Each of the three axes of our glue robot finds its home when a small vane enters a slotted optical sensor. One vane design must serve all three, so 900 a year.

The sensor lies on a fixed stop face. Its body is 6 mm thick, the slot 5 mm wide, and the light beam crosses 3 mm from the stop face. Behind the slot, the stop face has a hole 9.5 mm in diameter and 7 mm deep. The vane mounts on the moving face opposite, which has two M3 threads, 8 and 15 mm to one side of the slot's middle plane. The sensor must switch when the two faces are 18 mm apart. On an overrun they can close to under 15 mm as a rubber buffer gives, and nothing may be hit. Indoors, no load.

The switching point fixes the length: 18 mm between the faces less 3 mm to the light beam leaves a vane 15 mm high. On an overrun its tip passes the sensor and runs on into the hole behind. It is 7 mm wide, which fits the 9.5 mm hole with room for misalignment.

Steel sheet of 1.21 mm is stiff enough at this length and leaves 1.9 mm on each side in the 5 mm slot. The part is laser cut and bent once, with the vane centred on the slot's middle plane and a foot reaching 19 mm to the side. Two 3.4 mm holes at 8 and 15 mm match the threads; two screws keep the vane from turning into the sensor. Tumbling takes off the burrs, and zinc plating keeps rust away without adding noticeable thickness.

The part in FreeCAD (millimetres):

```python
"""Flag."""

import math

import FreeCAD as App
import Part
from FreeCAD import Vector

THIN = 1.21
CLEARANCE = {3: 3.4, 4: 4.5, 5: 5.5, 6: 6.6}
FLAG_L = 15
FLAG_W = 7
FLAG_HOLES = (8, 15)


def bend(x, z, r):
    """The lower left quarter of a circle around (x, z), from its left to its bottom."""
    s = r * math.sqrt(0.5)
    return Part.Arc(Vector(x - r, y, z), Vector(x - s, y, z - s), Vector(x, y, z - r)).toShape()


# The section of the sheet, with a square bend of inside radius THIN
y = -FLAG_W / 2
left = -THIN / 2
right = 19
bend_x = left + 2 * THIN
bend_z = 2 * THIN

section = Part.Wire([
    Part.makeLine(Vector(left, y, FLAG_L), Vector(left, y, bend_z)),
    bend(bend_x, bend_z, 2 * THIN),
    Part.makeLine(Vector(bend_x, y, 0), Vector(right, y, 0)),
    Part.makeLine(Vector(right, y, 0), Vector(right, y, THIN)),
    Part.makeLine(Vector(right, y, THIN), Vector(bend_x, y, THIN)),
    bend(bend_x, bend_z, THIN),
    Part.makeLine(Vector(left + THIN, y, bend_z), Vector(left + THIN, y, FLAG_L)),
    Part.makeLine(Vector(left + THIN, y, FLAG_L), Vector(left, y, FLAG_L)),
])
flag = Part.Face(section).extrude(Vector(0, FLAG_W, 0))

for x in FLAG_HOLES:
    flag = flag.cut(Part.makeCylinder(CLEARANCE[3] / 2, THIN + 2, Vector(x, 0, -1)))

result = flag
Part.show(result)
```
